- Job: carries a rubber ring that stops a hand-pushed bridge of 5.6 kg at the end of its travel.
- Datum: the side face of a fixed bar, with an M4 thread 12 mm deep square to it.
- Ring: bought O-ring, 7 mm bore, 2.5 mm cord.
- What hits it: the end face of a moving bracket, which covers 9.5 to 19 mm from the bar's face. It must first touch rubber 6 mm from the thread's axis.
- Guide blocks travel with the bracket, below 9.5 mm from the bar's face. Their ends are 1 mm behind the bracket's end and must not be hit.
- A fixed rail ends 6 mm from the thread's axis and stands 6 mm off the bar.
- Speed up to 100 mm/s. Two a year.

At 100 mm/s the bridge brings only 0.5 × 5.6 × 0.1² = 0.03 J, so a small ring on a screwed-down sleeve is enough. The sleeve is turned from aluminium 6061-T6 bar, 10 mm in diameter and 15 mm long, and anodised black. That diameter clears the rail's end by 1 mm.

The groove has a 7 mm floor for the ring, which then stands 1 mm proud of the sleeve. Once the rubber is pressed flat, the bracket meets metal just before the guide blocks could.

The groove's middle is 11.5 mm from the bar, so the full 2.5 mm cord lands on the bracket. It is 3.2 mm wide, which lets the rubber spread. A 4.5 mm bore takes an M4 screw and leaves 1.25 mm of wall under the groove.

The part in CadQuery (millimetres):

```python
"""Buffer sleeve. Carries the rubber ring that ends the bridge's travel."""

import cadquery as cq

CLEARANCE = {3: 3.4, 4: 4.5, 5: 5.5, 6: 6.6, 8: 9}
X_STOP_M = 4
BUFFER_D = 10
BUFFER_L = 15
BUFFER_RING, BUFFER_GROOVE_W, BUFFER_AT = (7, 2.5), 3.2, 11.5  # O-ring: bore and cord


def grooved(d, width, middle):
    """Ring-shaped cutter that leaves a core of diameter d."""
    return (
        cq.Workplane("XY", origin=(0, 0, middle - width / 2))
        .circle(2 * d)
        .circle(d / 2)
        .extrude(width)
    )


sleeve = (
    cq.Workplane("XY")
    .circle(BUFFER_D / 2)
    .circle(CLEARANCE[X_STOP_M] / 2)
    .extrude(BUFFER_L)
    .cut(grooved(BUFFER_RING[0], BUFFER_GROOVE_W, BUFFER_AT))
)

result = sleeve
```
